In a bin gripper, a small gear motor moves a sliding bar that spreads the hooks. This piece turns the motor's quarter turn into the bar's stroke. Datum: the motor's front face.

- Motor shaft: 4 mm with a flat, reaching to 12 mm; a 12 mm boss reaches to 2 mm
- The motor sits behind an aluminium rail, 10 mm thick, with a 12.1 mm bore
- Bar: 1.5 mm thick, from 14.1 to 15.6 mm, with an upright slot 6.1 mm wide
- Stroke: 2 mm in 90 degrees
- With a full bin the hooks push the bar back with about 230 N; it must hold without current
- The motor gives 0.25 N m, and its bearings should be spared
- 800 a year

A pin 2 mm off centre gives the stroke and also the lock. After 90 degrees it stands at dead centre: the bar's push goes through the axis and can't turn the motor back. On the way there, 0.25 N m would move the bar with at least 125 N without friction. Dry, at 0.2, the pin rubs at 3 mm radius and the body at 6 mm, there with 1.5 times the bar's force: 0.25 / (0.002 + 0.2 x (0.003 + 1.5 x 0.006)) = 57 N are left. That is plenty for hooks that carry nothing yet.

The body is 12 mm across and turns in the rail's own bore, so the rail takes the bar's push. But the bar pushes 4.85 mm outside the rail, and the body tips on the bore's edge: the motor's front bearing, about 9 mm behind that edge, must hold against it with 230 x 4.85 / 9 = 124 N, and the edge bears 354 N. That is more than half of the bar's push, so the motor's bearings are not spared as they should be: as drawn, the part misses this need. The motor must at least be one that is rated for that load on its shaft. Brass C360 turns quickly; its wear in the aluminium bore is to be tested. The offset pin is milled.

The pin is 6 mm thick and 2.5 mm long, enough to pass through the bar. It bears on the slot's flat side along a line of 1.5 mm, with a peak of about 1100 MPa between the brass and the stainless bar. That is past what they bear without yielding, so a narrow flat is pressed in. Even at 600 MPa it is only 230 / (600 x 1.5) = 0.26 mm wide and 0.26 x 0.26 / (8 x 3) = 0.003 mm deep, which the stroke doesn't feel. The body starts 0.5 mm off the motor's boss and ends 0.3 mm short of the bar.

An M3 set screw bears on the shaft's flat. It lies inside the rail's bore, so it is tightened before the motor goes in.

The part in build123d (millimetres):

```python
"""Eccentric."""

import math
from build123d import *

THROW = 2
GRIP_SHAFT = 4
ECCENTRIC_D, ECCENTRIC_FROM, ECCENTRIC_TO, ECCENTRIC_PIN, ECCENTRIC_SCREW_AT = 12, 2.5, 13.8, 6, 7.5  # it runs in the rail's bore
X, Y, Z = Vector(1, 0, 0), Vector(0, 1, 0), Vector(0, 0, 1)
UP, DOWN = (Align.CENTER, Align.CENTER, Align.MIN), (Align.CENTER, Align.CENTER, Align.MAX)


def face_at(origin, out, across=None):
    """A face to work on: its z points out of the metal."""
    return Plane(origin, x_dir=across or (Y if abs(Vector(out).X) > 0.5 else X), z_dir=out)


def bore(face, points, d, depth):
    with Locations(face), Locations(*points):
        Cylinder(d / 2, depth, align=DOWN, mode=Mode.SUBTRACT)


def blind(face, points, d, depth):
    """A drilled hole with the drill's point."""
    bore(face, points, d, depth)
    with Locations(face.offset(-depth)), Locations(*points):
        Cone(0, d / 2, d / 2 / math.tan(math.radians(59)), align=DOWN, mode=Mode.SUBTRACT)


def set_screw_hole(size, height, outer):
    """Tapped from +y down to the bore."""
    bore(face_at((0, outer + 1, height), Y), [(0, 0)], size, outer + 1)


ECCENTRIC_BORE, ECCENTRIC_END = 9.7, ECCENTRIC_TO + 2.5

with BuildPart() as eccentric:
    with Locations((0, 0, ECCENTRIC_FROM)):
        Cylinder(ECCENTRIC_D / 2, ECCENTRIC_TO - ECCENTRIC_FROM, align=UP)
    with Locations((0, THROW, ECCENTRIC_TO)):
        Cylinder(ECCENTRIC_PIN / 2, ECCENTRIC_END - ECCENTRIC_TO, align=UP)
    blind(face_at((0, 0, ECCENTRIC_FROM), -Z), [(0, 0)], GRIP_SHAFT - 0.2, ECCENTRIC_BORE + 0.5)
    bore(face_at((0, 0, ECCENTRIC_FROM), -Z), [(0, 0)], GRIP_SHAFT, ECCENTRIC_BORE)
    set_screw_hole(3, ECCENTRIC_SCREW_AT, ECCENTRIC_D / 2)

result = eccentric.part
```
